Where a reception robot's arm would begin, each side panel ends in a round boss. A bright, solid-looking disc is to finish it.

The boss has a flat face 78 mm across with a 24.4 mm hole in its middle; the wall behind the face is 2.2 mm thick, with free room beyond. The face looks sideways and leans 4° downward. Take its centre as datum.

The disc carries nothing but itself. Visitors will touch it, and sleeves and bags brush past, so it may have no sharp edge and nothing to pull on. No fastener may show. Indoors, wiped often. There is one on each side, so 300 a year.

Round, bright and solid to the touch: that is a turned part. It comes from 6061 bar and is polished and chrome plated.

The disc is 80 mm across, so it covers the boss's edge by 1 mm all round and hides the joint. It is 8 mm thick with a 6 mm radius round the front, which sheds sleeves and leaves only 2 mm of edge at the back, 1.5 of it straight. A dish 44 mm wide and 1.5 deep gives the plain face a centre.

Left square, the dish's rim and the disc's back edge, which stands 1 mm past the boss, would be sharp corners within reach of a hand. Both have a 0.5 mm radius. At the back it takes up half of that 1 mm, so the disc still lies on the whole of the boss's face.

A spigot 24 mm across and 2.5 long drops into the hole with 0.2 mm of play a side. It centres the disc while the adhesive sets, and a 0.5 mm chamfer starts it. The glue has a ring of some 4,300 mm² to hold about 100 g, so no screw is needed.

The part in CadQuery (millimetres):

```python
"""Side cap."""

import cadquery as cq

END_CHAMFER = 0.5
TOUCH_R = 0.5  # on the corners that a hand can reach
HUB_D = 80
SIDE_CAP_T, SIDE_CAP_EDGE, SIDE_CAP_SPIGOT, SIDE_CAP_DISH = 8, 6, (24, 2.5), (44, 1.5)


cap = (
    cq.Workplane("XY")
    .circle(HUB_D / 2)
    .extrude(SIDE_CAP_T)
    .faces(">Z")
    .edges()
    .fillet(SIDE_CAP_EDGE)
    .faces("<Z")
    .edges()
    .fillet(TOUCH_R)  # back edge
)
cap = (
    cap.faces(">Z")
    .workplane()
    .circle(SIDE_CAP_DISH[0] / 2)
    .cutBlind(-SIDE_CAP_DISH[1])
    .faces(">Z")
    .edges(cq.selectors.RadiusNthSelector(0))
    .fillet(TOUCH_R)  # the dish's rim
)
cap = (
    cap.faces("<Z")
    .workplane()
    .circle(SIDE_CAP_SPIGOT[0] / 2)
    .extrude(SIDE_CAP_SPIGOT[1])
    .faces("<Z")
    .edges()
    .chamfer(END_CHAMFER)
)

result = cap
```
